A breaker hammer's square power unit hangs in a steel box, and this part is one side and half the front of the box's middle length, 660 mm high between two seams. From the tool's axis at the lower seam, the inner faces lie 113 mm to the side and 175 mm in front, with corners of 32 mm radius; the back plate's outer face is 185 mm behind up to a height of 385 mm, then slopes out to 300 mm at 495 mm. At a height of 65 mm, a 32 mm retaining pin 50 mm to the side must come out forwards, and 20 mm lock pins 80 mm before and behind the axis must come out sideways. It bears about 11 kN m of bending and blows from rock, and 40 are needed a year.

Side and half front are one plate with a single bend, so the only seam on the front is in the middle and the corner, which rock hits first, is solid metal.

I use 10 mm S355. As part of the closed box it sees only about 11 × 10⁶ / 1.25 × 10⁶ = 9 MPa, so the thickness is there for knocks and dents. The 32 mm inside radius is over three times the thickness, which this steel bends without cracking.

The rear edge is cut to follow the back: straight at 185 mm below, then curving out to about 322 mm at the top, with a hollow of 60 mm radius and a round of 80 mm instead of sharp corners.

Three 42 mm holes let the pins out, one in front and two in the side. The front one ends 10 mm from the bend and would be pulled oval, so the holes are drilled after bending.

CAD program (build123d, mm):

```python
"""Far shell. The origin is on the tool's axis, 1345 above the lower seam; x runs to the back, y to this side, z up."""

import math
from types import SimpleNamespace as Sizes
from build123d import *

FLANGE_T = 30
SHELL_T, SHELL_R, SHELL_HALF, SHELL_FRONT, SHELL_BACK, HOOD_BACK = 10, 32, 123, -185, 185, 300
SHELL_INNER = SHELL_HALF - SHELL_T
HOUSING_FLOOR = -1480
BAND_H = 135
HOOD_Z = (-960, -850)
SHELL_Z = (HOUSING_FLOOR + BAND_H, -685)  # as much as 40 tonnes bend; the box's upper length is butt-welded on and the seam is ground flush
GUSSET_H = 220
ACCESS_D = 42
KEY_Y = 50
KEY_Z = -1280
STOP_PIN_X = 80


def contour(*spots):
    """A plate's outline, anticlockwise: a corner (x, y), or an arc (x, y, r) about that centre, hollow if r is negative."""
    circles = [(Vector(s[0], s[1]), s[2] if len(s) > 2 else 0) for s in spots]
    runs = []
    for (a, ra), (b, rb) in zip(circles, circles[1:] + circles[:1]):
        way = math.atan2((b - a).Y, (b - a).X) - math.asin((rb - ra) / (b - a).length)
        right = Vector(math.sin(way), -math.cos(way))
        runs.append((a + right * ra, b + right * rb))
    with BuildSketch() as sketch:
        with BuildLine():
            for (start, end), (after, _) in zip(runs, runs[1:] + runs[:1]):
                Line(start, end)
                if (after - end).length > 1e-6:
                    TangentArc(end, after, tangent=end - start)
        make_face()
    return sketch.sketch


def chamfered(profile):
    """The points of a turned profile; a corner (r, z, c) is broken by c."""
    points = []
    for before, here, after in zip(profile[-1:] + profile[:-1], profile, profile[1:] + profile[:1]):
        for other in (before, after) if len(here) > 2 else (None,):
            share = here[2] / math.dist(here[:2], other[:2]) if other else 0
            points.append(tuple(h + (o - h) * share for h, o in zip(here[:2], other or here)))
    return points


def half_section(profile):
    with BuildSketch(Plane.XZ) as sketch:
        Polygon(*chamfered(profile), align=None)
    return sketch.sketch


def drill(at, along, d, depth, flat=False):
    """A drilled hole; depth counts to the end of its full diameter."""
    return dict(at=tuple(at), along=tuple(along), d=d, depth=depth, flat=flat)


def drilled(holes):
    """What the drills and taps take away."""
    solids = []
    for h in holes:
        r, depth = h["d"] / 2, h["depth"]
        mouth = [(h["tap"] / 2, -1), (h["tap"] / 2, h["length"]), (r, h["length"])] if "tap" in h else [(r, -1)]
        section = half_section([(0, -1), *mouth, (r, depth), (0, depth + (0 if h["flat"] else 0.6 * r))])
        solids.append(Plane(h["at"], z_dir=h["along"]).location * Solid.revolve(section.face(), 360, Axis.Z))
    return solids


def half_sizes(t, z0, z1, back, slots=(), bores=()):
    """A bent half of the housing, side wall and half of the front; all are flush inside. back: the side's rear edge, from below."""
    return Sizes(t=t, front=SHELL_FRONT + SHELL_T - t, half=SHELL_INNER + t, tangent=SHELL_FRONT + SHELL_T + SHELL_R, z=(z0, z1), back=back, slots=slots, bores=bores)


def shell_holes(side):
    return [drill((SHELL_FRONT, side * KEY_Y, KEY_Z), (1, 0, 0), ACCESS_D, SHELL_T + 2),
            *(drill((x, side * SHELL_HALF, KEY_Z), (0, -side, 0), ACCESS_D, SHELL_T + 2) for x in (-STOP_PIN_X, STOP_PIN_X))]


SIDE_BACK = [(SHELL_BACK, SHELL_Z[0]), (SHELL_BACK + 60, HOOD_Z[0] - 35, -60), (HOOD_BACK - 55, HOOD_Z[1] + 55, 80), (HOOD_BACK + 20, -630),
             (HOOD_BACK, -FLANGE_T - GUSSET_H), (HOOD_BACK, -FLANGE_T)]
SHELL = half_sizes(SHELL_T, *SHELL_Z, SIDE_BACK)
SLOT_SIZE = (130, 36)
GAS_PORT_D = 36
h = SHELL
side = 1
holes = shell_holes(1)

corner = (h.tangent, side * (SHELL_INNER - SHELL_R))
with BuildPart() as half:
    with BuildSketch(Plane.XY.offset(h.z[0])):
        with Locations(corner):
            quarter = (Align.MAX, Align.MIN if side > 0 else Align.MAX)
            Circle(SHELL_R + h.t)
            Circle(SHELL_R, mode=Mode.SUBTRACT)
            Rectangle(h.half, h.half, align=quarter, mode=Mode.INTERSECT)
        with Locations((h.front + h.t / 2, corner[1] / 2)):
            Rectangle(h.t, abs(corner[1]))
    extrude(amount=h.z[1] - h.z[0])
    with BuildSketch(Plane.XZ.offset(-side * (h.half - h.t / 2))):
        add(contour((h.tangent, h.back[-1][1]), (h.tangent, h.back[0][1]), *h.back))
        with Locations((0, sum(h.z) / 2)):
            Rectangle(3 * HOOD_BACK, h.z[1] - h.z[0], mode=Mode.INTERSECT)
        for at in h.slots:
            with Locations(at):
                SlotOverall(*SLOT_SIZE, rotation=90, mode=Mode.SUBTRACT)
        for at in h.bores:
            with Locations(at):
                Circle(GAS_PORT_D / 2, mode=Mode.SUBTRACT)
    extrude(amount=h.t / 2, both=True)
    if holes:
        add(drilled(holes), mode=Mode.SUBTRACT)

result = half.part
```
